Two of these bearings carry the feed screw of a cloth cutter's blade sharpener, with their centres 57 mm apart in a 12 mm housing bore. The screw is 9.95 mm in diameter, with crossing left and right grooves 1.5 mm wide at a 6 mm lead. It turns at 1,450 rpm while sliding lengthwise at 145 mm/s, a few seconds at a time. The side load is only a few newtons. A shuttle 6.45 mm in diameter, guided by its own bore in the housing, reaches the screw radially through the lower bearing, its axis 6 mm above that bearing's lower end. An oiled felt ring sits above that bearing. With two per machine, 4,000 a year are needed.

The screw both turns and slides, which rules out an ordinary ball bearing. A plain bush does both, and phosphor bronze runs well against a hard, oiled screw. It is turned from bar and reamed to 10 mm, 0.05 mm over the screw. The outside is 12.03 mm for a press fit, which closes the bore by up to 0.03 mm and still leaves some play.

The grooves interrupt the running surface. At 11 mm long, the bush spans nearly two leads, so several lands of the screw always bear in it.

A 6.8 mm hole through one wall, its centre 6 mm from the lower end, lets the shuttle in. It is 0.35 mm larger than the shuttle, so the housing guides the shuttle and the thin bush takes none of its thrust. The upper bush needs no such hole, but at this light load it does no harm there, and one part serves both places.

The cut for this hole starts 7 mm from the axis and goes 5.5 mm deep, into the bore. A cut from the housing bore's radius of 6 mm would start 0.015 mm inside the bush's outer surface and leave a film 0.85 mm wide across the hole.

CAD program (FreeCAD, mm):

```python
"""Feed bush. z = 0 is its lower end; SHUTTLE_Z and FEED_BUSH_Z are heights in the whole machine."""

import FreeCAD as App
import Part
from FreeCAD import Vector

TIGHT = 0.03
FEED_D = 10
SHUTTLE_Z = 243
FEED_BUSH_Z = (237, 294)
FEED_BUSH_L = 11
BUSH_D = 12


def feed_bush_blank():
    body = Part.makeCylinder((BUSH_D + TIGHT) / 2, FEED_BUSH_L)
    rims = [e for e in body.Edges if isinstance(e.Curve, Part.Circle)]
    body = body.makeChamfer(0.2, rims)
    return body.cut(Part.makeCylinder(FEED_D / 2, FEED_BUSH_L))


blank = feed_bush_blank()
hole = Part.makeCylinder(
    6.8 / 2,
    5.5,
    Vector(0, -BUSH_D / 2 - 1, SHUTTLE_Z - FEED_BUSH_Z[0]),  # starts outside the bush
    Vector(0, 1, 0),
)

result = blank.cut(hole)
Part.show(result)
```
